Around the nose and front sides of a robotic mower, the lower band of its floating cover is the first thing to strike an obstacle, with 8 kg behind it at 0.3 m/s, in sun and rain. With the datum on the ground under the rear axle's middle (x rearward, z up), it meets the upper shell's hem at z = 70 and that shell's 3.1 mm pilot holes at (-230, ±161, 70), (-165, ±159, 70) and (-351, ±28, 112). The shell's gate mark is at (-231, 171, 70). The band's rear ends lap the outside of the cover's wheel arches, whose outer faces are 168.5 mm off the middle and whose feet end at z = 70.3. The band lets in a dock head 60 mm wide whose top is at z = 87 on the centre line. It moves 5 mm every way, yet must clear the 200 mm rear wheels (axle at z = 100, from 139 to 176 mm off the middle), casters that sweep 55 mm round (-290, ±82), and the ground by 25 mm; we need 50,000 a year.

ASA keeps its colour and toughness outdoors, and a 3.5 mm moulded wall takes the 0.4 J of a bump. The band leans 7°, so it leaves the mould upward from its lower edge, 29 mm above the ground.

The nose opening faces forward, across that direction, and needs the mould's one slide. It is 78 mm wide at its foot, 68 mm at its top and 42 mm high. At the height of the dock head's top that leaves almost 6 mm on each side of the dock head, more than the float.

The rear edge leans with the tyre and stays at least 7 mm ahead of it, so 2 mm remain when the cover is pushed back. A ledge at z = 70 carries the shell, with 13 mm pads round its four screws; two more pads run back from the top of the nose frame. A shallow pocket in the ledge makes room for the shell's gate mark.

The model, in CadQuery:

```python
"""Skirt."""

import math
import cadquery as cq


def tan(degrees):
    return math.tan(math.radians(degrees))


WALL = 3.5  # large mouldings
COVE = WALL / 2
SEAM = 0.3  # between pieces of the cover
SIDES = (-1, 1)
CLEAR = 4.3
BELT_Z = 70
SHELL_PLAN = [(146, 0), (142, 55), (127, 105), (86, 137), (20, 150), (-50, 159), (-115, 165), (-180, 169), (-235, 171), (-268, 168), (-297, 159), (-323, 143), (-344, 121), (-361, 88), (-370, 45), (-372, 0)]
SKIRT_Z, SKIRT_DRAFT = 29, 7
SKIRT_PLAN = [(10, 0), (0, 90), (-30, 152), (-95, 172), (-170, 176), (-236, 178), (-280, 174), (-313, 160), (-339, 139), (-356, 120), (-373, 90), (-381, 62), (-383.5, 30), (-384, 0)]
RAMP_Z = (37, 60)  # the sunken ledge at each front corner
SKIRT_SIDE = [(-292, 20), (-248, BELT_Z), (-103, BELT_Z), (-92, 20)]
FRAME = [(86, 36), (63, 60), (47, 112)]  # (y, z) of the nose frame
WINDOW = [(39, 61), (34, 103)]
HAUNCH = {38: [(-386, 68), (-352, 106)], BELT_Z: [(-377, 54), (-350, 88)]}  # blends the frame into each ledge
HEEL_X, HEEL_Y, HEEL_Z = -117, 171.5, 78  # the skirt's rear end flares over the foot of each arch
SKIRT_COVES = [(-215, 170, 66), (-256, 171, 56), (-316, 136, 66), (-372, 52, 82), (-373, 69, 49)]  # its inside corners under the ledges and behind the frame
SHELL_GATE, GATE_POCKET = (-231, 171), (10, 4, 0.7)  # the skirt's ledge is sunk under the shell's gate: length, width, depth
SKIRT_SCREWS = [(x, s * y) for x, y in ((-230, 161), (-165, 159)) for s in SIDES]
FRAME_SCREWS = [(-351, s * 28) for s in SIDES]
ARCH_Y = 168.5


def outline(points, plane, corner):
    """A polygon on a plane, with rounded corners."""
    face = cq.Face.makeFromWires(cq.Wire.makePolygon(points, close=True))
    return face.fillet2D(corner, face.Vertices()).outerWire().moved(plane.location)


def loft(rims):
    """A solid with straight sides from rim to rim."""
    return cq.Workplane(obj=cq.Solid.makeLoft(rims, True))


def peg(x, y, d, z0, z1, draft=0.5):
    """A boss or core pin, d across at z0, that narrows toward z1."""
    high = abs(z1 - z0)
    return cq.Workplane(obj=cq.Solid.makeCone(d / 2, d / 2 - high * tan(draft), high, cq.Vector(x, y, z0), cq.Vector(0, 0, z1 - z0)))


def pad(x0, x1, y0, y1, r, z0, z1, draft=1):
    """A block with round corners, of that size at z0, that narrows toward z1."""
    rims = [(z0, 0), (z1, abs(z1 - z0) * tan(draft))]
    return loft([outline([(x0 + i, y0 + i), (x1 - i, y0 + i), (x1 - i, y1 - i), (x0 + i, y1 - i)], cq.Plane.named("XY", (0, 0, z)), r - i) for z, i in rims])


def across(profile, reach=250):
    """A side view (x, z), drawn right across the mower."""
    return cq.Workplane("XZ", origin=(0, reach, 0)).polyline(profile).close().extrude(2 * reach)


def both_halves(half):
    return [(x, -y) for x, y in half] + list(half[-2:0:-1])


def loop(points):
    """A smooth closed curve through the points, in quarters."""
    count = len(points)
    spots = [cq.Vector(*points[k % count]) for k in range(count + 1)]
    way = lambda k: ((spots[(k + 1) % count] - spots[(k - 1) % count]) * 8 - spots[(k + 2) % count] + spots[(k - 2) % count]) / 12
    cuts = [count * k // 4 for k in range(5)]
    return cq.Wire.assembleEdges([
        cq.Edge.makeSpline(spots[a:b + 1], tangents=[way(a), way(b)], parameters=list(range(b - a + 1)), scale=False)
        for a, b in zip(cuts, cuts[1:])
    ])


def stations(plan, count=64):
    """Places at even steps round a plan, each with the way that points inward."""
    line = cq.Edge.makeSpline([cq.Vector(*p) for p in both_halves(plan)], periodic=True)
    return [(line.positionAt(k / count), line.tangentAt(k / count).cross(cq.Vector(0, 0, 1))) for k in range(count)]


def ring(plan, z, inset=0):
    """A plan as a smooth closed curve at height z."""
    return loop([(p.x, p.y, z) for p in (spot + way * inset for spot, way in stations(plan))])


def walls(plan, z, draft, inset=0, span=(15, 250)):
    """The solid that has this plan at height z and leans in by draft."""
    return loft([ring(plan, level, inset + (level - z) * tan(draft)) for level in span])


def frame_block(inset=0):
    """The nose frame, as seen from the front."""
    half = [(y - inset * 1.2, z) for y, z in FRAME[:2]] + [(FRAME[2][0] - inset * 0.75, FRAME[2][1] - inset)]
    points = [(half[0][0], 10), *half, *[(-y, z) for y, z in half[::-1]], (-half[0][0], 10)]
    block = cq.Workplane("YZ", origin=(-400, 0, 0)).polyline(points).close().extrude(60)
    return block.edges("|X").edges(">Z").fillet(9 - inset)


def skirt_body(inset=0):
    """The leaning band, with its sunken corners, high sides, nose frame and chin."""
    low, high = RAMP_Z
    ramp = loft([ring(SHELL_PLAN, z, i) for z, i in ((10, -17 + inset), (low - 2 - inset * 0.4, -16 + inset), (high - inset * 0.4, 5.5 + inset), (BELT_Z - 0.5 - inset, 6.1 + inset))])
    (x0, z0), (x1, z1), (x2, _), _ = SKIRT_SIDE
    side = across([(x0 + 1.3 * inset, z0 - 8), (x0 + 1.3 * inset, z0), (x1 + 0.45 * inset, z1 - inset), (x2 + 40, z1 - inset), (x2 + 40, z0 - 8)])
    haunch = loft([
        cq.Wire.makePolygon([(x + inset, y - inset, z - inset) for x, y in (a, b, (-335, b[1]), (-335, 45), (a[0], 45))], close=True)
        for z, (a, b) in HAUNCH.items()
    ])
    inner = ramp.union(side).union(frame_block(inset)).union(haunch.mirror("XZ", union=True))
    band = walls(SKIRT_PLAN, SKIRT_Z, SKIRT_DRAFT, inset, (20, 125)).intersect(inner)
    chin = loft([
        cq.Wire.makePolygon([(x + inset, inset - y, z), (-370, inset - y, z), (-370, y - inset, z), (x + inset, y - inset, z)], close=True)
        for x, y, z in ((-386, 36, 20), (-385.5, 34, 35), (-378, 27, 54))
    ])
    return band.union(chin)


def under_skirt():
    (x0, z0), (x1, z1) = SKIRT_SIDE[2:]
    foot, head = (x1 + (x0 - x1) * (z - z1) / (z0 - z1) for z in (SKIRT_Z, 150))  # the rear edge leans on up the heel, clear of the wheel
    return across([(-450, -20), (-450, SKIRT_Z), (foot, SKIRT_Z), (head, 150), (250, 150), (250, -20)])


def window():
    """The opening for the dock's charging head."""
    corners = ((1, -1, WINDOW[0]), (1, 1, WINDOW[1]), (-1, 1, WINDOW[1]), (-1, -1, WINDOW[0]))
    return loft([
        outline([(s * (y + grow), z + up * grow) for s, up, (y, z) in corners], cq.Plane.named("YZ", (x, 0, 0)), 7 + grow)
        for x, grow in ((-430, 2), (-366, 0))
    ])


top, back, room = FRAME[2][1], ARCH_Y + SEAM, skirt_body(WALL)
heel = loft([
    cq.Wire.makePolygon([(HEEL_X - lead, inner, z), (HEEL_X, outer, z), (-90, outer, z), (-90, inner, z)], close=True)
    for z, inner, outer, lead in ((25, back - 3, HEEL_Y + 0.7, 24), (BELT_Z, back - 3, HEEL_Y, 12), (BELT_Z + SEAM, back, HEEL_Y, 2), (HEEL_Z - 4, back + 0.1, HEEL_Y - 0.1, 1.5), (HEEL_Z, back + 0.2, back + 1, 0.5))
])
coves = [
    min(room.edges().vals(), key=lambda edge: (edge.positionAt(0.5) - cq.Vector(x, s * y, z)).Length)
    for x, y, z in SKIRT_COVES for s in SIDES
]

skirt = skirt_body().union(heel.mirror("XZ", union=True))
skirt = skirt.cut(room.newObject(coves).fillet(COVE))
skirt = skirt.cut(under_skirt()).cut(walls(SHELL_PLAN, BELT_Z, 0, 13, (45, 125)))
skirt = skirt.cut(window())
for x, y in SKIRT_SCREWS:
    skirt = skirt.union(peg(x, y, 13, BELT_Z, BELT_Z - WALL, 2))
for x, y in FRAME_SCREWS:
    skirt = skirt.union(pad(x - 12, x + 6, y - 7, y + 7, 3, top, top - WALL, 2))
for screws, z in ((SKIRT_SCREWS, BELT_Z), (FRAME_SCREWS, top)):
    skirt = skirt.cut(cq.Workplane("XY", origin=(0, 0, z)).pushPoints(screws).circle(CLEAR / 2).extrude(-WALL))
long, wide, deep = GATE_POCKET
x, y = SHELL_GATE
skirt = skirt.cut(pad(x - long / 2, x + long / 2, y + 0.4 - wide, y + 0.4, 1, BELT_Z, BELT_Z - deep, 5))

result = skirt
```
